The handle of a hand truck folds on toothed hinges, and this is the half fixed to the right leg of the handle. The leg is an oval tube, 28 × 18 mm with a 24 × 14 bore, ending 32 mm from the hinge axis and held by 4 mm blind rivets through its flat sides, 41 mm from that axis. The mating half carries 26 face teeth between 15 and 20 mm radius, one of them in line with its own tube; they mesh 16 mm inboard of the leg's middle plane. An M8 stud through that half clamps the two, and a 19.5 mm coil spring between them parts them. The fold must end just after eight teeth either way from straight, against a lug in the mating half, 67.7° wide, between about 10 and 14 mm radius and opposite that half's own tube. A cable elbow, M10 × 1 and 5 mm long, screws into the outer side 25 mm from the axis and leads into the tube. A pull on the handle brings 60 N m. We build 1,000 a year.

Face teeth, a stop lug and a hollow spigot on one small part suit die casting in A380; only the threads, the rivet hole and the spigot's outside are machined. The die parts along the spigot, so it cannot be cast to 0.05 mm; it is cast a little large and milled to size.

The spigot is 36 mm long, fills the tube's bore with 0.05 mm of play and takes the bending, so the rivets only keep it in. At its root 60 N m over about 800 mm³ gives 75 MPa, against a yield near 160. A sharp corner at that root, milled with a radius of some 0.3 mm, would raise the stress there about 2.5 times, to 190 MPa. So the corner has a 1.5 mm fillet, milled with the spigot, which keeps the peak to about 1.8 × 75 = 135 MPa. The tube's designer is asked for a 1.5 mm chamfer inside the tube's mouth to clear it; that leaves 0.5 mm of the 2 mm wall to meet the shoulder. A slide cores it, which keeps the walls even and makes the path for the cable.

The teeth are set half a pitch round, so they mesh with the other half's when both are in line. The lug reaches 7 mm into the mating half and stops the fold 1.5° after the last tooth, so the teeth can always seat. A cup round the hub holds the spring. The hub is tapped M8, and a 13 mm boss outside gives the elbow a flat seat for its M10 × 1 thread.

CAD program (CadQuery, mm):

```python
"""Right outer hinge."""

import math
import cadquery as cq


def polar(r, angle, about=(0, 0)):
    return about[0] + r * math.cos(math.radians(angle)), about[1] + r * math.sin(math.radians(angle))


LEAD_IN = 0.5
TUBE_D = 28
TUBE_W = 18
TUBE_WALL = 2
LOOP_BORE = TUBE_D - 2 * TUBE_WALL
BORE_ACROSS = TUBE_W - 2 * TUBE_WALL
LOOP_X = 201
OUTER_NECK = 32
OUTER_RIVET_AT = 41
SPIGOT_L, SPIGOT_PLAY, CORE_FROM = 36, 0.05, 19.5
OUTER_CORE = 16.5
ROOT_R = 1.5  # the fillet at the spigot's root; the tube's mouth needs a chamfer as large
ELBOW_AT = 25
ELBOW_BOSS = 14
ELBOW_THREAD = 10
DISC_R, RIM_R, TEETH_X, DISC_FLOOR, HINGE_HUB = 20, 15, 185, 4, 13.5
OUTER_FACE_X = 202
HINGE_TEETH, TOOTH_HIGH, TOOTH_LOW, TOOTH_SLOPE = 26, 0.6, 0.75, 0.8
HINGE_LIMIT = 8 * 360 / HINGE_TEETH
STOP_FROM, STOP_TO, STOP_REACH, STOP_DRAFT = 10, 14.6, 7, 2  # radii, and reach past the teeth, of the stop lugs
STOP_CORE, STOP_FLANK = (13.7, 17.4), 20  # the lugs and their ties are cored between these radii, and keep flanks of this angle
STOP_PLAY = 1.5  # the lugs meet this angle beyond the last tooth, so that the last teeth can always seat
STOP_HALF = (180 - HINGE_LIMIT - STOP_PLAY) / 2


def turned(*points):
    """A body of revolution about z from its half section (radius, z)."""
    return cq.Workplane("XZ").polyline(points).close().revolve(360, (0, 0, 0), (0, 1, 0))


def tapered(d, length, draft, at, way):
    """A pin that stands on a point and narrows along its way."""
    return cq.Solid.makeCone(d / 2, d / 2 - length * math.tan(math.radians(draft)), length, cq.Vector(*at), cq.Vector(*way))


def face_tooth(z):
    """One tooth on the x axis; its flanks cross the pitch plane z along radii."""
    sections = []
    for r in (RIM_R - 1, DISC_R + 1):
        half = r * math.tan(math.pi / HINGE_TEETH / 2)
        low, high = half + TOOTH_LOW * TOOTH_SLOPE, half - TOOTH_HIGH * TOOTH_SLOPE
        points = [(r, -low, z - TOOTH_LOW), (r, low, z - TOOTH_LOW), (r, high, z + TOOTH_HIGH), (r, -high, z + TOOTH_HIGH)]
        sections.append(cq.Wire.makePolygon([cq.Vector(*p) for p in points], close=True))
    return cq.Solid.makeLoft(sections, True)


def spigot_core(neck, width):
    """The hollow of a hinge half's neck and spigot."""
    end = cq.Plane(origin=(neck + SPIGOT_L, 0, 0), xDir=(0, 1, 0), normal=(-1, 0, 0))
    return cq.Workplane(end).slot2D(width, 9.4).extrude(neck + SPIGOT_L - CORE_FROM, taper=1)


def hinge_half(back, pitch_z, phase, bore, neck, tube_bore, core, rivet):
    """A toothed disc from its back to the pitch plane, cored round its hub. Its hollow spigot is parallel, and takes the tube's bending; the rivets only keep it in."""
    root, floor, hub = pitch_z - TOOTH_LOW, back + DISC_FLOOR, pitch_z - 3
    lean = math.tan(math.radians(1.5))
    rim = DISC_R - root * lean
    disc = turned((0, back), (DISC_R + back * lean - 0.8, back), (DISC_R + back * lean, back + 0.8), (DISC_R, 0), (rim, root), (0, root))
    arm = cq.Workplane("YZ").workplane(offset=10).slot2D(TUBE_D, TUBE_W).extrude(neck - 10)
    # the neck stands proud of the back, and ramps down to it
    ramp = cq.Workplane("XZ").polyline([(9, back), (9, -10), (23, -10)]).close().extrude(TUBE_D, both=True)
    spigot = (
        cq.Workplane("YZ")
        .workplane(offset=neck)
        .slot2D(tube_bore - SPIGOT_PLAY, BORE_ACROSS - SPIGOT_PLAY)
        .extrude(SPIGOT_L)
        .faces(">X")
        .edges()
        .chamfer(LEAD_IN)
    )
    tooth = face_tooth(pitch_z)
    ring = [
        tooth.moved(cq.Location(cq.Vector(0, 0, 0), cq.Vector(0, 0, 1), phase + i * 360 / HINGE_TEETH))
        for i in range(HINGE_TEETH)
    ]
    teeth = cq.Workplane(obj=cq.Compound.makeCompound(ring)).intersect(
        turned((0, root), (rim, root), (rim - 0.1, root + 3), (0, root + 3))
    )
    wide = 2 * (pitch_z + 1 - floor) * lean
    cup = (
        turned((0, hub), (HINGE_HUB / 2, hub), (HINGE_HUB / 2 + 2 * (hub - floor) * lean, floor), (RIM_R - wide, floor), (RIM_R, pitch_z + 1), (0, pitch_z + 1))
        .faces("<Z")
        .edges(cq.selectors.RadiusNthSelector(0))
        .fillet(0.5)
        .faces("<Z")
        .edges(cq.selectors.RadiusNthSelector(-1))
        .fillet(1)
    )
    seat = tapered(ELBOW_BOSS - 0.2, TUBE_W / 2 + back, 2, (ELBOW_AT, 0, back), (0, 0, -1))  # the elbow's seat
    holes = cq.Workplane("XY").circle(bore / 2).moveTo(rivet, 0).circle(2.05).extrude(2 * TUBE_D, both=True)
    return (
        disc.union(arm)
        .cut(ramp)
        .union(spigot)
        .union(teeth)
        .cut(cup)
        .union(cq.Workplane(obj=seat))
        .cut(spigot_core(neck, core))
        .cut(holes)
    )


OUTER_BACK, OUTER_PITCH = LOOP_X - OUTER_FACE_X, LOOP_X - TEETH_X


def sector(inner, outer, half_angle, start, end, apex=(0, 0)):
    """A piece of a ring in a hinge half, opposite the neck; it narrows from the height start to end."""
    wedge = [apex, *[polar(2 * outer, 180 + k * half_angle, apex) for k in (-1, 0, 1)], apex]
    profile = cq.Sketch().circle(outer).circle(inner, mode="s").polygon(wedge, mode="i")
    plane = cq.Plane(origin=(0, 0, start), xDir=(1, 0, 0), normal=(0, 0, end - start))
    return cq.Workplane(plane).placeSketch(profile).extrude(abs(end - start), taper=STOP_DRAFT)


def with_stop(disc, back, pitch_z):
    """A hinge half with its lug, which reaches into the other half. The two lugs meet flat, for their flanks cross the pitch plane along radii."""
    floor, top = back + DISC_FLOOR, pitch_z + STOP_REACH
    apex = ((pitch_z - floor) * math.tan(math.radians(STOP_DRAFT)) / math.sin(math.radians(STOP_HALF)), 0)
    return (
        disc.union(sector(STOP_FROM, STOP_TO, STOP_HALF, floor, top, apex))
        .union(sector(STOP_FROM + 1, RIM_R + 1.5, STOP_HALF - 1, floor, pitch_z - 1, apex))  # ties the lug to the rim
        .cut(sector(*STOP_CORE, STOP_HALF - STOP_FLANK, top, floor + 2))
    )


def outer_hinge():
    half = hinge_half(OUTER_BACK, OUTER_PITCH, 180 / HINGE_TEETH, 8, OUTER_NECK, LOOP_BORE, OUTER_CORE, OUTER_RIVET_AT)  # tapped M8
    half = with_stop(half, OUTER_BACK, OUTER_PITCH)
    spigot_root = cq.selectors.BoxSelector(
        (OUTER_NECK - 0.1, -LOOP_BORE / 2 - 0.5, -BORE_ACROSS / 2 - 0.5),
        (OUTER_NECK + 0.1, LOOP_BORE / 2 + 0.5, BORE_ACROSS / 2 + 0.5),
        boundingbox=True,
    )
    return half.edges(spigot_root).fillet(ROOT_R)


thread = cq.Workplane("XY").center(ELBOW_AT, 0).circle(ELBOW_THREAD / 2).extrude(-TUBE_W)

result = outer_hinge().cut(thread)
```
